Under the conveyor of a small robot, the left flank of the upper riser needs closing, so that no finger gets in from the side or from below. Take x from the robot's middle and heights from the floor. A frame has end faces at y ±197, from x 156 to 187, with M4 threads at x 177, heights 412 and 441. End panels 1.5 mm thick go over these faces, on the same screws, with their outer side at y ±200. The skin of the step below ends at x 203 and height 391.5. Above, a rail cover's lower tabs begin at height 461. Sensor leads run down inside as far out as x 186, from the rail to height 422. The robot works indoors among people and gets bumped. We need 200 a year, removable sideways.

I use one 1.5 mm sheet of DC01, powder coated, that wraps the flank from below to the rail. It stands upright at x 206, slightly outside the step below, and rolls inward above 418 mm at a radius of 55 through 47°. The top edge ends at x 188 and height 458, just outside the leads and 3 mm below the rail cover. The curve also stiffens the sheet against bumps.

At the foot a sole turns inward to x 174 at height 392 and closes the flank from below.

At each end a tab folds in and lies between frame and end panel, 1.5 mm thick like the gap there. The end panels' own screws clamp it, so no screw shows on the side and the part slides out sideways once the panels are off. The tabs' holes are 5.5 mm for M4, so that it can be aligned. Small reliefs part tabs and sole, so each bends freely.

The part in OpenSCAD (millimetres):

```openscad
// Left upper side.

$fn = 96;

CLEAR_5 = 5.5;
SEAM_GAP = 0.2;
SKIN_T = 1.5;
UPPER_HALF = 206;
UPPER_END = 200;
UPPER_Z = 392;
UPPER_KNEE_Z = 418;
UPPER_R = 55;
UPPER_LEAN = 47;
UPPER_SOLE_X = 174;  // the sole's inner edge
UPPER_SCREW_X = 177;
UPPER_SCREW_Z = [412, 441];
UPPER_TAB_X = 167;
FRAME_UPPER = [187, 398, 450];

end = UPPER_END - SKIN_T;
x = UPPER_HALF;
relief = 3 * SKIN_T;
tab_foot = UPPER_Z + relief;
tab_top = UPPER_KNEE_Z - 4;
ear_x = FRAME_UPPER[0];
bend_in = SKIN_T;            // inside radius of the bends
bend_out = bend_in + SKIN_T;
eps = 0.01;

// Points of an arc from angle a to angle b.
function arc(centre, r, a, b, n = 48) =
    [for (i = [0:n]) centre + r * [cos(a + (b - a) * i / n), sin(a + (b - a) * i / n)]];

// Extrudes an XZ section evenly to both sides of y = 0.
module along_y(half) {
    rotate([90, 0, 0])
        linear_extrude(2 * half, center = true)
            children();
}

module shoulder_section(lean, bottom) {
    centre = [x - UPPER_R, UPPER_KNEE_Z];
    polygon(concat(
        [[x - SKIN_T, bottom], [x, bottom]],
        arc(centre, UPPER_R, 0, lean),
        arc(centre, UPPER_R - SKIN_T, lean, 0)
    ));
}

// Closes the step against fingers.
module sole_section() {
    bend = [x - bend_out, UPPER_Z + bend_out];
    polygon(concat(
        [[UPPER_SOLE_X, UPPER_Z]],
        arc(bend, bend_out, -90, 0),
        [[x, tab_top], [x - SKIN_T, tab_top]],
        arc(bend, bend_in, 0, -90),
        [[UPPER_SOLE_X, UPPER_Z + SKIN_T]]
    ));
}

module tabs_section() {
    front = [x - bend_out, -end + bend_out];
    back = [x - bend_out, end - bend_out];
    polygon(concat(
        [[UPPER_TAB_X, -end]],
        arc(front, bend_out, -90, 0),
        arc(back, bend_out, 0, 90),
        [[UPPER_TAB_X, end], [UPPER_TAB_X, end - SKIN_T]],
        arc(back, bend_in, 90, 0),
        arc(front, bend_in, 0, -90),
        [[UPPER_TAB_X, -end + SKIN_T]]
    ));
}

module upper_side() {
    difference() {
        union() {
            difference() {
                union() {
                    along_y(end - SEAM_GAP) shoulder_section(UPPER_LEAN, tab_foot);
                    along_y(end - relief) sole_section();
                }
                // reliefs, then the tabs that the end panels clamp
                for (k = [0, 1])
                    mirror([0, k, 0])
                        translate([x - 2 * SKIN_T, end - relief, UPPER_Z - eps])
                            cube([2 * SKIN_T + eps, relief + eps, tab_top + SKIN_T - UPPER_Z + eps]);
            }
            translate([0, 0, tab_foot])
                linear_extrude(tab_top - tab_foot)
                    tabs_section();
            for (k = [0, 1])
                mirror([0, k, 0])
                    translate([UPPER_TAB_X, end - SKIN_T, tab_foot])
                        cube([ear_x - UPPER_TAB_X, SKIN_T, FRAME_UPPER[2] - tab_foot]);
        }
        for (z = UPPER_SCREW_Z)
            translate([UPPER_SCREW_X, 0, z])
                rotate([90, 0, 0])
                    cylinder(h = 2 * (end + eps), d = CLEAR_5, center = true);
    }
}

upper_side();
```
